On the back of an underwater servo a free-turning disc supports forked levers. It needs a journal that can be replaced without opening the case. Heights are from the case's rear face.

The case is hard-anodised aluminium and has a stub, 7 mm across and 4 high, with an M3 thread in its end. The disc's acetal bush has a 9.6 mm bore and lies from 0.1 to 4.5. Above it the disc leaves a space 13 mm across, up to 6.6. The bush must turn freely but not come off.

The side load reaches 180 N. It all runs wet, in seawater with some sand, through half a turn at up to 333°/s. One per servo, 500 a year.

Sand would soon wear an anodised stub, so the bush runs on a sleeve of 316L, turned and passivated.

The journal is 9.5 mm, which leaves 0.1 mm for water and fine grit. Under 180 N the bush sees 180 / (9.5 × 4.4) = 4.3 MPa, which is light for acetal. A head 12.5 mm across begins at 4.6 and keeps the bush on, with 0.2 mm of end play in all.

The socket is 7.1 mm across and 4.1 deep, against a stub of 7 × 4. The sleeve therefore seats on the case's face and not on the stub's end, and the side load goes through a wall 1.2 mm thick.

One countersunk M3 screw holds it. Its head sinks flush at 6.3, 0.3 mm clear of the disc.

In seawater, stainless steel makes aluminium corrode wherever the anodising is scratched or worn, and that would jam the sleeve on its stub. The sleeve is therefore bedded in jointing compound, in the socket and under its seat, and the screw goes in with medium threadlocker. Both are renewed with every new sleeve.

CAD program (build123d, mm):

```python
"""Idler sleeve."""

import math
from build123d import *

CLEAR = {2: 2.2, 3: 3.4}
SINK_D = 6.72
SMALL_LEAD = 0.2
STUB_AXLE_D = 7
STUB_AXLE_L = 4
SLEEVE_PLAY = 0.1
SLEEVE_D, SLEEVE_L, SLEEVE_HEAD_D, SLEEVE_HEAD = 9.5, 6.3, 12.5, 1.7
UP = (Align.CENTER, Align.CENTER, Align.MIN)


def half_section(points):
    """A sketch of (radius, z) points, to be revolved about Z."""
    with BuildSketch(Plane.XZ) as section:
        with BuildLine():
            Polyline(*dict.fromkeys(points), close=True)
        make_face()
    return section.sketch


def holes(places, z, way, steps, lead=0.0, point=False):
    """Cuts stepped holes from z, along +Z (way 1) or -Z. steps: (diameter, depth); point: a 118 degree drill ends them."""
    mouth, last = steps[0][0] / 2, steps[-1]
    profile, start = [(0, 0), (mouth + lead, 0)], lead
    for d, depth in steps:
        profile += [(d / 2, start), (d / 2, depth)]
        start = depth
    profile.append((0, last[1] + point * last[0] / 2 / math.tan(math.radians(59))))
    with BuildPart() as cutter:
        revolve(half_section([(r, way * depth) for r, depth in profile]), Axis.Z)
    with Locations(*[(x, y, z) for x, y in places]):
        add(cutter.part, mode=Mode.SUBTRACT)


def rim_at(part, z):
    """The outer edges of the largest flat face at z."""
    return part.faces().filter_by(Plane.XY).filter_by_position(Axis.Z, z - 0.01, z + 0.01).sort_by(SortBy.AREA)[-1].outer_wire().edges()


with BuildPart() as sleeve:
    Cylinder(SLEEVE_D / 2, SLEEVE_L, align=UP)
    with Locations((0, 0, SLEEVE_L - SLEEVE_HEAD)):
        Cylinder(SLEEVE_HEAD_D / 2, SLEEVE_HEAD, align=UP)
    chamfer(rim_at(sleeve, 0) + rim_at(sleeve, SLEEVE_L), SMALL_LEAD)
    holes([(0, 0)], 0, 1, [(STUB_AXLE_D + SLEEVE_PLAY, STUB_AXLE_L + SLEEVE_PLAY)], SMALL_LEAD)
    holes([(0, 0)], SLEEVE_L, -1, [(CLEAR[3], SLEEVE_L)], (SINK_D - CLEAR[3]) / 2)

result = sleeve.part
```
